- Earth contact of a 63 A industrial cable plug. It joins the cable's earth core to the socket's sleeve. 20,000 a year, one per plug.
- Datum: the carrier's front face, on the pin's axis.
- Socket: contact diameter 10 mm (+0/-0.09), tip 66 mm in front.
- Carrier: 10.2 mm hole through a 3 mm floor, then a pocket at least 14.2 mm across. A slot at least 6.4 mm wide, facing away from the plug's axis, runs from 19.5 mm behind the datum to the open rear.
- Cover: a 14.2 mm cup closes the pocket 37.2 mm behind the datum. Its wire funnel narrows to 7.1 mm, centred 2 mm toward the plug's axis.
- Core: 6 to 16 mm², held on site by two M6 x 14 oval-point screws through the slot, at 2 Nm.
- Plugging and unplugging: 69 N along the axis, either way.
- Outdoors, -25 to +40 °C.

The pin must clamp a core and carry 69 N both ways. I turn pin and terminal as one piece, so no joint between them can loosen. C360 brass cuts and taps cleanly, and nickel plating protects it outdoors.

The contact is 9.95 mm over its plating, near mid-tolerance, with a 3 mm tip radius to lead it into the sleeve.

The barrel is 14 mm across and 34 mm long, which leaves 0.2 mm of end play. Its shoulder takes the unplugging pull at about 69 N / 59 mm² = 1.2 MPa on the carrier's floor. The rear face takes the push.

The 7.1 mm wire hole, 28 mm deep, follows the funnel, 2 mm off centre. That leaves 5.45 mm of thread, where a central hole would leave 3.45 mm, and 1.45 mm of wall opposite. 

The M6 holes sit 5 and 13.5 mm from the rear end, facing the slot, so the screws stop it turning.

CAD program (build123d, mm):

```python
"""Earth pin."""

from math import radians, tan
from build123d import *

PIN_L = 66
PHASE_D, EARTH_D, PILOT_D = 8, 10, 6
PIN_UNDER = 0.05  # pins are h11 over their nickel
TIP_R = {PHASE_D: 2.5, EARTH_D: 3, PILOT_D: 2.5}
FLOOR_T = 3
BARREL_D = 14
BARREL_Z = -37
PIN_EDGE = 0.3
WIRE_D = 7.1
WIRE_DEPTH = 28
DRILL_POINT = 118
WIRE_X = -2
TERMINAL_M = 6
TERMINAL_ZS = (-23.5, -32)
PHASE_PIN = (PHASE_D, PIN_L, BARREL_D, WIRE_D, WIRE_X, WIRE_DEPTH, TERMINAL_M, TERMINAL_ZS)
EARTH_PIN = (EARTH_D, *PHASE_PIN[1:])


def turned(*points):
    """An outline of (r, z) points, revolved about z."""
    with BuildPart() as body:
        with BuildSketch(Plane.XZ):
            Polygon(*points, align=None)
        revolve(axis=Axis.Z)
    return body.part


def drill_point(d):
    return d / 2 / tan(radians(DRILL_POINT / 2))


def make_pin(d, length, barrel, wire, wire_x, depth, screw, screw_zs):
    r = (d - PIN_UNDER) / 2
    with BuildPart() as pin:
        add(turned((0, length), (r, length), (r, -FLOOR_T), (barrel / 2, -FLOOR_T), (barrel / 2, BARREL_Z), (0, BARREL_Z)))
        fillet(pin.edges().sort_by(Axis.Z)[-1], TIP_R[d])
        chamfer(pin.edges().filter_by(GeomType.CIRCLE).group_by(SortBy.RADIUS)[-1], PIN_EDGE)
        # Wire hole and screw holes
        with Locations((wire_x, 0, BARREL_Z)):
            add(turned((0, 0), (wire / 2 + PIN_EDGE, 0), (wire / 2, PIN_EDGE), (wire / 2, depth), (0, depth + drill_point(wire))), mode=Mode.SUBTRACT)
        with BuildSketch(Plane.YZ.offset(wire_x)):
            with Locations(*[(0, z) for z in screw_zs]):
                Circle(screw / 2)
        extrude(amount=barrel, mode=Mode.SUBTRACT)
    return pin.part


result = make_pin(*EARTH_PIN)
```
